Electronics housing of a cylindrical drone: the tube between a bulkhead above and the battery's socket below. Four columns inside clamp it endwise between them.
- Datum: lower end, z = 0; the bulkhead's shoulder, Ø106, is at z = 51.6.
- Bulkhead: spigot of Ø101.9 from z = 46.6 up, with an O-ring of 2 mm cord in its own groove of Ø98.9, for a Ø102 bore.
- Socket: spigot of Ø92.7 up to z = 4, needing an O-ring of 1.5 mm cord round it; the socket bears on the end face between Ø95.6 and Ø99.
- A circuit board of Ø92 is in place before the tube goes on from below.
- Two 2.4 GHz antennas are stuck inside, from z = 7 to 13.
- A mark at 240°, z = 5.5 shows where the battery's ring is open.
- IP56, -28 to 54 °C. 300 a year.

Antennas inside rule out metal. Polycarbonate tube is tough in the cold and comes close to the size, so the shell is turned from it. At 300 a year that saves a mould for a plain cylinder, and gives round, smooth faces for both O-rings.

The wall is 2 mm: Ø106 outside, flush with the bulkhead, and Ø102 inside, which is the upper seal's bore. A 0.6 mm chamfer leads the O-ring in: it opens the bore to Ø103.2, and the ring stands at Ø102.9 in its groove. A chamfer of 0.3 mm would open the bore to only Ø102.6, and its edge could nick the ring. The end face keeps a width of 1.4 mm under the bulkhead's shoulder.

With that bore alone, the lower end would have no face under the socket. An inward lip of Ø93, 4 mm high, provides it, and still lets the Ø92 board pass. The lip also holds the lower seal: a groove of Ø95.1, 2 mm wide and closed on both sides, squeezes the 1.5 mm cord to 1.2. The socket bears outside the groove, where the lip is solid.

The mark is a drilled dimple, 2 mm across and 0.6 deep, so the wall stays closed.

CAD program (CadQuery, mm):

```python
"""Lower shell."""

import math
import cadquery as cq

BODY_D = 106
WALL = 2
Z_MID_LOCK = 150
LEAD_IN = 0.3
GLAND_H = 1.2
BOARD_T = 1.6
LONG_STANDOFF = 30
SHORT_STANDOFF = 18
Z_POWER_BOARD = Z_MID_LOCK + LONG_STANDOFF
Z_LOWER_WEB = Z_POWER_BOARD + BOARD_T + SHORT_STANDOFF
WEB_T = 2
SHELL_LIP_D, SHELL_LIP_L, SHELL_GROOVE_W, SPIGOT_D = 93, 4, 2, 92.7
MARK_Z, MARK_D, MARK_DEPTH = 5.5, 2, 0.6  # a dimple over the battery's lock shows where its ring is open
SHELL_GLAND = SPIGOT_D + 2 * GLAND_H
LOWER_SHELL_L = Z_LOWER_WEB + WEB_T - Z_MID_LOCK
LOCK_TURN = 30


def polar(r, angle):
    return (r * math.cos(math.radians(angle)), r * math.sin(math.radians(angle)))


SHELL_GROOVE = ((SHELL_LIP_L - SHELL_GROOVE_W) / 2, (SHELL_LIP_L + SHELL_GROOVE_W) / 2)  # closed on both sides, for the socket's O-ring
LIP_CHAMFER = 0.2


def make_shell(length):
    outer = BODY_D / 2
    bore = outer - WALL
    lip = SHELL_LIP_D / 2
    gland = SHELL_GLAND / 2
    groove_z0, groove_z1 = SHELL_GROOVE
    return (
        cq.Workplane("XZ")
        .polyline([
            (outer - LEAD_IN, 0),
            (outer, LEAD_IN),
            (outer, length),
            (bore + 2 * LEAD_IN, length),  # opens wider than the bulkhead's O-ring stands
            (bore, length - 2 * LEAD_IN),
            (bore, SHELL_LIP_L),
            (lip, SHELL_LIP_L),
            (lip, groove_z1),
            (gland, groove_z1),
            (gland, groove_z0),
            (lip, groove_z0),
            (lip, LIP_CHAMFER),
            (lip + LIP_CHAMFER, 0),
        ])
        .close()
        .revolve(360, (0, 0), (0, 1))
    )


MARK_ANGLE = 270 - LOCK_TURN

lock_mark = cq.Solid.makeCone(
    0,
    MARK_D / 2,
    MARK_DEPTH,
    pnt=cq.Vector(*polar(BODY_D / 2 - MARK_DEPTH, MARK_ANGLE), MARK_Z),
    dir=cq.Vector(*polar(1, MARK_ANGLE), 0),
)

result = make_shell(LOWER_SHELL_L).cut(cq.Workplane(obj=lock_mark))
```
